- Job: forms the lower end of a short vacuum adapter and bolts it to a pump inlet.
- Datum: the seal face is z = 0, on the bore axis.
- Pump flange below: 152.4 mm outside, with an O-ring of 88.5 x 3.53 mm in its own groove. Four M16 bolts in 19 mm holes on 120.65 ±0.13 mm, at 45 degrees to the adapter's front. The bolts suit a thickness of 12.7 mm.
- Tube above: stainless 304, 65 mm outside, 60 mm bore, on the same axis; its length can be cut to suit. The joint must be gastight, with no pocket open to the vacuum and no step in the bore.
- Load: 1 bar of air outside, and a moment of 10 N·m from the tube.
- Surroundings: -20 to 150 °C; dry, dilute exhaust with chlorine or hydrogen fluoride inside.
- Number: 500 a year.

The O-ring needs a smooth, flat face, and the tube needs a joint sealed from the bore. Stainless 304 welds to the tube and stands the dry gas.

The disc is 150 mm across, just inside the mate's rim, and 12.7 mm thick. A socket 65.4 mm wide and 6.35 mm deep squares the tube. Its shoulder meets the tube's end at the 60 mm bore, so one weld inside closes the joint flush and the gap behind it opens to the air. Under the seam 6.35 mm of steel remains, which keeps the weld off the seal face.

The O-ring reaches a radius of 47.8 mm and the chamfered bolt holes begin at 50.3, so it lies on unbroken metal.

It is turned from bar. The tube side comes first, then the holes on the mill, chamfered on both sides. The seal face and the bore are turned last, in one chucking, so that no later cut marks the face.

CAD program (CadQuery, mm):

```python
"""Bolted flange. Seal face at z = 0, weld socket on top."""

import cadquery as cq

EDGE = 0.3  # edge break
TUBE_D, TUBE_WALL = 65, 2.5
BORE = TUBE_D - 2 * TUBE_WALL
SOCKET_D = TUBE_D + 0.4  # weld socket, with clearance for the tube
ASA_D, ASA_T, ASA_CHAMFER = 150, 12.7, 0.8
BOLT_CIRCLE, BOLT_D, BOLTS, BOLT_START, BOLT_CHAMFER = 120.65, 19, 4, 45, 0.5
ASA_SOCKET = 6.35  # depth

flange = (
    cq.Workplane("XY")
    .circle(ASA_D / 2)
    .extrude(ASA_T)
    .edges("%CIRCLE")
    .chamfer(ASA_CHAMFER)
    .faces(">Z")
    .workplane()
    .cboreHole(BORE, SOCKET_D, ASA_SOCKET)
    .faces(">Z")
    .workplane()
    .polarArray(BOLT_CIRCLE / 2, BOLT_START, 360, BOLTS)
    .hole(BOLT_D)
)

# bolt holes, the smallest circles, at both ends
flange = flange.edges(cq.selectors.RadiusNthSelector(0)).chamfer(BOLT_CHAMFER)

# bore at the seal face and mouth of the socket, next in size after the bolt holes
flange = flange.faces("<Z").edges(cq.selectors.RadiusNthSelector(1)).chamfer(EDGE)
flange = flange.faces(">Z").edges(cq.selectors.RadiusNthSelector(1)).chamfer(EDGE)

result = flange
```
